- The job: a lid over a sewing machine's looper take-up, opened by hand to rethread. It carries no oil pressure and needs no seal.
- Datum: centre of the opening, on the frame's top face; x along the frame, y across, in mm.
- Fixed covers on both sides end at x ±26.3. They are 58 wide, with their long edges rounded by 4, their flat top at z 6.5 and a crown 3 high over y ±24.9. The lid must continue their shape.
- Bought friction hinge, 40 long, pin at y −31.5. Its moving leaf reaches from the edge to y −18.5, with its top at z 2.5 and two M3 threads at x ±6, y −22.5.
- Three sewing threads run down at x −19, between y 9 and 15.4. They must stay in place while the lid swings through 180°.
- Painted to match, in a linty hall.
- Yearly need: 400.

The lid hangs on a friction hinge, so it should be light. In aluminium 6061 it weighs about 60 g; steel would be about 175 g. It is milled from plate, and the crown is cut in the same work.

The body is 52 x 58 mm, which leaves 0.3 mm to each fixed cover. It is 6.5 mm thick plus the 3 mm crown. The two free edges are rounded by 4 mm, while the edges at the seams stay sharp so that the three covers read as one surface.

A pocket 41 mm wide and 2.5 mm deep in the underside takes the hinge leaf, so the lid lies flat on the frame. Two countersunk holes reach the leaf's threads, with the heads just below the crown.

The threads pass through a 6 mm slot that starts at y 6 and runs out through the edge opposite the hinge. The lid can therefore swing away from the threads without their being pulled out.

The lid is opened by a knob, since it lies flush with the frame and the fixed covers, and the 6 mm slot is too narrow for a finger. The knob is a bought plastic one, 12 mm in diameter, with an M4 stud 8 mm long. It is screwed into the crown at x 0, y 0 with threadlocker, on a flat seat 0.3 mm deep, and stands more than 10 mm clear of the sewing threads.

CAD program (FreeCAD, mm):

```python
"""Middle cover. The centre of the opening lies at x -128 here; y and z are as in the brief."""

import FreeCAD as App
import Part
from FreeCAD import Vector

LID = 6
GASKET = 0.5
BEAM_V = 29
MIDDLE_U = (-154, -102)
CROWN = 3
CROWN_V = 24.9
THREAD_ENTRY = (-147, 9)
LID_HINGE = (-128, -31.5)
LEAF_SCREWS = [(-6, 9), (6, 9)]
KNOB = (-128, 0)

t, (u, v) = LID + GASKET, LID_HINGE
length = MIDDLE_U[1] - MIDDLE_U[0]

cover = Part.makeBox(length, 2 * BEAM_V, t, Vector(MIDDLE_U[0], -BEAM_V, 0))
top_edges = [
    e for e in cover.Edges
    if e.BoundBox.XLength > 1 and e.CenterOfMass.z > t - 0.01
]
cover = cover.makeFillet(4, top_edges)

crown_start = Vector(MIDDLE_U[0], -CROWN_V, t)
crown_top = Vector(MIDDLE_U[0], 0, t + CROWN)
crown_end = Vector(MIDDLE_U[0], CROWN_V, t)
crown_wire = Part.Wire([
    Part.Arc(crown_start, crown_top, crown_end).toShape(),
    Part.LineSegment(crown_end, crown_start).toShape(),
])
crown = Part.Face(crown_wire).extrude(Vector(length, 0, 0))
cover = cover.fuse(crown).removeSplitter()

hinge_pocket = Part.makeBox(41, v + 15 + 40, 2.5, Vector(u - 41 / 2, -40, 0))
upright_edges = [e for e in hinge_pocket.Edges if e.BoundBox.ZLength > 1]
hinge_pocket = hinge_pocket.makeFillet(3.5, upright_edges)
cover = cover.cut(hinge_pocket)

screw_z = t + 1.5
sink = 8.6 / 2  # a 90 degree countersink is as deep as its radius
for x, y in LEAF_SCREWS:
    hole = Part.makeCylinder(3.4 / 2, t + 2, Vector(u + x, v + y, screw_z - (t + 2)))
    countersink = Part.makeCone(0, sink, sink, Vector(u + x, v + y, screw_z - sink))
    cover = cover.cut(hole.fuse(countersink))

# M4 thread for the knob, drawn at its tap drill, with a flat seat in the crown
tap_drill = Part.makeCylinder(3.3 / 2, t + CROWN + 1, Vector(KNOB[0], KNOB[1], -1))
seat = Part.makeCylinder(12.5 / 2, 0.3, Vector(KNOB[0], KNOB[1], t + CROWN - 0.3))
cover = cover.cut(tap_drill.fuse(seat))

# for the looper threads
slot_end = Part.makeCylinder(6 / 2, t + CROWN, Vector(THREAD_ENTRY[0], THREAD_ENTRY[1], 0))
slot_run = Part.makeBox(
    6, 40 - THREAD_ENTRY[1], t + CROWN,
    Vector(THREAD_ENTRY[0] - 6 / 2, THREAD_ENTRY[1], 0),
)
thread_slot = slot_end.fuse(slot_run).removeSplitter()
result = cover.cut(thread_slot).removeSplitter()
Part.show(result)
```
